A bracket joins each flat pipetting unit, 17.5 mm thick, to a miniature rail block, 480 times a year. The block is 34.7 mm long and 27 mm wide with M3 threads 15 mm apart along the rail and 20 mm across; neighbouring units follow every 18 mm and use two rails in turn, 21 mm above and below a common centre line. The unit's edge stands 5.5 mm from the block's face and has a rebate 8.5 mm wide and 7 mm deep, open to one side and ending in a ledge 35 mm above the centre line, with four M3 threads 9.75 mm from that face, 12 and 30 mm above and below the centre line; the unit must come off by these alone. A tip 80 mm in front of the block's face may push up with 60 N.

The 5.5 mm between unit and block sets the foot: 5 mm thick, with its four screw heads sunk 2 mm so that nothing touches the unit. At 24 mm wide it is broader than the 18 mm pitch. That works because the neighbour's foot is on the other rail, and the same part turned over serves there.

A stem 5 mm thick and 70 mm high lies in the rebate. With a 1.65 mm button head on it, the stack is 6.65 mm and stays inside the 7 mm depth. Four 3.4 mm holes, symmetrical about the centre line, suit both ways up.

Stem and foot meet over a height of 27.5 mm. There 60 N x 75 mm = 4.5 N m gives 7 MPa. The stem is weaker just above the foot, where it is only 8.5 mm deep: even the whole moment on its screws, 60 N x 70.25 mm = 4.2 N m, gives 70 MPa there. 6061-T6 yields at about 275 MPa, so 6061 aluminium is strong enough and keeps the moving mass low.

A lip 2 mm high along the foot's outer edge bears on the side of the block and squares the bracket while it is screwed down. It is milled from both sides, and the stem's holes are drilled in a jig.

CAD program (FreeCAD, mm):

```python
"""Y carriage. Its foot is screwed to a block of the lower rail or, turned over, of the upper one; a cassette, the flat pipetting unit, is screwed to its stem.
x counts from the tip toward the rails, so that the block's face lies at x = 80; y counts from the middle of the stem, z from half way between the rails."""

import FreeCAD as App
import Part
from FreeCAD import Vector

RIGHT = Vector(1, 0, 0)
BACK = Vector(0, 1, 0)
BOTH = (-1, 1)
CLEAR = {2: 2.2, 2.5: 2.9, 3: 3.4, 4: 4.5, 5: 5.5, 6: 6.6, 8: 9}
RAIL_SEAT = 1
SIDE_BEAM_X = 92
Y_RAIL_Z = (20, 62)
Y_BLOCK, Y_BLOCK_H, Y_BLOCK_HOLES = (34.7, 27), 13, (15, 20)
Y_RAIL_X = SIDE_BEAM_X + RAIL_SEAT
CASSETTE_X = (1, 74.5)
CARRIAGE_X, CARRIAGE_T, CARRIAGE_W, CARRIAGE_Z = Y_RAIL_X - Y_BLOCK_H, 5, 24, sum(Y_RAIL_Z) / 2
STEM_X, STEM_H, STEM_SCREW_Z = 66, 70, (-30, -12, 12, 30)
STEM_SCREW_X = (STEM_X + CASSETTE_X[1]) / 2


def block(x, y, z):
    return Part.makeBox(x[1] - x[0], y[1] - y[0], z[1] - z[0], Vector(x[0], y[0], z[0]))


def about(middle, size):
    return middle - size / 2, middle + size / 2


def grid(width, height, at=(0, 0)):
    """The four corners of a rectangular hole pattern."""
    return [(at[0] + s * width / 2, at[1] + t * height / 2) for s in BOTH for t in BOTH]


def rods(points, way, d, length):
    return [Part.makeCylinder(d / 2, length, Vector(*point), way) for point in points]


rail, face = Y_RAIL_Z[0] - CARRIAGE_Z, CARRIAGE_X - CARRIAGE_T
edge = rail - Y_BLOCK[1] / 2

stem = block((STEM_X, CASSETTE_X[1]), about(0, CARRIAGE_T), about(0, STEM_H))
neck = block((CASSETTE_X[1], face), about(0, CARRIAGE_T), (-STEM_H / 2, rail + Y_BLOCK[1] / 2))
foot = block((face, CARRIAGE_X + 2), about(0, CARRIAGE_W), (edge - 2.5, rail + Y_BLOCK[1] / 2))
foot = foot.makeFillet(2, [e for e in foot.Edges if e.BoundBox.XLength > 1])
foot = foot.cut(block((CARRIAGE_X, CARRIAGE_X + 2), about(0, CARRIAGE_W), (edge, 0)))  # the lip that is left squares it on the block
carriage = stem.multiFuse([neck, foot]).removeSplitter()

block_screws = grid(*Y_BLOCK_HOLES, (0, rail))
holes = rods([(face, y, z) for y, z in block_screws], RIGHT, 6.2, 2)
holes += rods([(face, y, z) for y, z in block_screws], RIGHT, CLEAR[3], CARRIAGE_T)
holes += rods([(STEM_SCREW_X, -CARRIAGE_T / 2, z) for z in STEM_SCREW_Z], BACK, CLEAR[3], CARRIAGE_T)
for hole in holes:
    carriage = carriage.cut(hole)

result = carriage.removeSplitter()
Part.show(result)
```
